We need the upright cross plates for the box that spaces a track frame out from the chassis of a tracked machine that weighs 2.3 t with its heaviest tool. Two stand in each box, 600 a year in all.

Take the chassis-side flange's face and the floor plate's upper face as datum. The track-side flange is 143 mm away. The top plate's underside slopes from 168 mm high at the chassis side to 123 mm at the track side. All four neighbours are steel plate and are joined to this part along its edges. The 10 mm hose of the track's tensioner crosses the box from flange to flange, between the two cross plates and 64 mm above the floor plate; it has to be seen and guided from outside as it is threaded.

When the machine rocks onto one track, 22.2 kN passes through the box, shared by its two cross plates. The box works outdoors in wet rubble.

The plate has to hold two flanges apart and carry 11.1 kN of shear between them. Its four neighbours settle the outline: a trapezium 143 mm wide, 168 mm high on one side and 123 mm on the other.

S355 welds readily to the plates around it. The web is flat, so laser cutting gives the whole shape, and it is painted with the finished box.

I make it 8 mm thick. A 56 mm hole sits midway across, 64 mm above the floor, level with the hose, which can be seen and guided through it. There the plate is 145 mm high, of which 89 mm remain. The shear is 11,100 N / (89 × 8 mm²) = 16 MPa, so the hole costs nothing that matters.

The hole alone wouldn't let the box drain: it ends 36 mm above the floor, so water and grit that get in would stay there and rust the steel. A half-round notch of 15 mm radius in the lower edge, centred 30 mm from the track side, lets them out at the floor, and the weld to the floor must leave the notch open. There 117 mm of height remain, more than at the hole.

The part in FreeCAD (millimetres):

```python
"""Widener web.

x counts outward from the machine's middle, y up from the ground, z from the middle of the thickness.
The corner between the chassis-side flange and the floor plate, the brief's datum, lies at (182, 261).
"""

import FreeCAD as App
import Part
from FreeCAD import Vector


def grid(xs, ys):
    return [(x, y) for x in xs for y in ys]


CHASSIS_HALF = 150
HOSE_WAY = (-120, 325)
WIDENER_LOW = 245
WIDENER_TOPS = (445, 400)
WIDENER_FLANGE, WIDENER_WALL, WIDENER_LAND = 12, 8, 16
PAD_PLATE = 20
TRACK_Y = 440
FRAME_HALF = 83
FRAME_INNER = 20
DRAIN_D, DRAIN_INSET = 30, 30  # half-round notch at the floor, and its middle's distance from the track side


def plate(outline, thickness, *holes):
    """A flat piece about its middle plane; holes are (diameter, places)."""
    points = [Vector(x, y, -thickness / 2) for x, y in outline]
    piece = Part.Face(Part.makePolygon(points + points[:1])).extrude(Vector(0, 0, thickness))
    for diameter, places in holes:
        for x, y in places:
            piece = piece.cut(Part.makeCylinder(diameter / 2, 2 * thickness, Vector(x, y, -thickness)))
    return piece


WIDENER_SPAN = (CHASSIS_HALF + PAD_PLATE + WIDENER_FLANGE, TRACK_Y - FRAME_HALF - FRAME_INNER - WIDENER_FLANGE)
WIDENER_RIDGE = [(y, top - WIDENER_LAND) for y, top in zip(WIDENER_SPAN, WIDENER_TOPS)]

result = plate(grid(WIDENER_SPAN, [WIDENER_LOW + WIDENER_LAND]) + WIDENER_RIDGE[::-1], WIDENER_WALL,
               (56, [(sum(WIDENER_SPAN) / 2, HOSE_WAY[1])]),
               (DRAIN_D, [(WIDENER_SPAN[1] - DRAIN_INSET, WIDENER_LOW + WIDENER_LAND)]))
Part.show(result)
```
